The forearm of a small robot is built under one straight member, and this is it. From the elbow's axis, with forward positive, it joins three neighbours. The elbow block has a flat top 43 mm above the axis, with M5 threads at 6 and 24 mm, and ends at 32 mm. The wrist's gear housing has a flat at the same height from 134 mm on, with M4 threads at 140 and 152 mm. A front plate, 23 mm wide at the top, stands across the end at 222 mm, with two M3 screws 10 mm apart, 47.8 mm above the axis. A small camera sits on top, on an M3 screw at 205 mm. The gripper holds 3.6 kg at 386 mm, and the forearm's own weight adds about 3 N m at the elbow. Forty a year, outdoors.

Everything bolts to flat faces in one line, so a flat bar does the job: 19.05 x 9.525 mm, sawn to 226 mm, then drilled and tapped. The width stays within the front plate's. The thickness takes countersunk M5 heads above and leaves room for two M3 threads in the front end.

The weakest place is the screw hole at 24 mm. The load gives 35.3 N x 0.362 m = 12.8 N m there, and with the forearm's weight the countersunk section sees about 90 MPa. 7075-T6 yields at about 500, which leaves a reserve for knocks, and its threads are strong. Left bare it pits outdoors, so the bar is anodised once it is drilled and tapped.

Stiffness is the weaker side: between elbow block and gear housing the bar bends enough to let the load sag 3 to 4 mm. For a gripper steered by camera I accept that.

The part in FreeCAD (millimetres):

```python
"""Forearm rail."""

import FreeCAD as App
import Part
from FreeCAD import Vector

PITCH = {3: 0.5, 4: 0.7, 5: 0.8, 6: 1.0, 8: 1.25, 12: 1.0, 15: 1.0, 16: 1.5}
CLEAR = {3: 3.4, 4: 4.5, 5: 5.5, 6: 6.6}
SUNK_HEAD = 2.24
RAIL_Y, RAIL_W, RAIL_T, RAIL_START = 43, 19.05, 9.525, -4
ELBOW_SCREWS = (6, 24)
MOTOR_FACE = 118
BULKHEAD_RAIL_SCREWS = (22, 34)
FRONT_PLATE_X = 222
GRIP_CAMERA_X = 205
RAIL_END_PITCH = 10


def bore(shape, places, z_dir, d, depth):
    for place in places:
        shape = shape.cut(Part.makeCylinder(d / 2, depth, place, -z_dir))
    return shape


def cone(shape, places, z_dir, d, depth):
    for place in places:
        shape = shape.cut(Part.makeCone(d / 2, d / 2 - depth, depth, place, -z_dir))
    return shape


def countersunk(shape, places, z_dir, m, depth):
    shape = bore(shape, places, z_dir, CLEAR[m], depth)
    return cone(shape, places, z_dir, SUNK_HEAD * m, (SUNK_HEAD * m - CLEAR[m]) / 2)


def tapped(shape, places, z_dir, m, depth, blind=False):
    shape = bore(shape, places, z_dir, m, depth)
    if blind:
        shape = bore(shape, places, z_dir, m - PITCH[m], depth + 2 * PITCH[m])
    return shape


RAIL_END_SCREWS = [(s * RAIL_END_PITCH / 2, RAIL_Y + RAIL_T / 2) for s in (-1, 1)]


def on_rail(places, y=RAIL_Y + RAIL_T):
    return [Vector(x, y, 0) for x in places]


UP = Vector(0, 1, 0)
FRONT = Vector(1, 0, 0)

rail = Part.makeBox(FRONT_PLATE_X - RAIL_START, RAIL_T, RAIL_W, Vector(RAIL_START, RAIL_Y, -RAIL_W / 2))
rail = countersunk(rail, on_rail(ELBOW_SCREWS), UP, 5, RAIL_T)
rail = countersunk(rail, on_rail([MOTOR_FACE + z for z in BULKHEAD_RAIL_SCREWS]), UP, 4, RAIL_T)
rail = tapped(rail, on_rail([GRIP_CAMERA_X]), UP, 3, RAIL_T)
rail = tapped(rail, [Vector(FRONT_PLATE_X, y, z) for z, y in RAIL_END_SCREWS], FRONT, 3, 9, blind=True)

result = rail
Part.show(result)
```
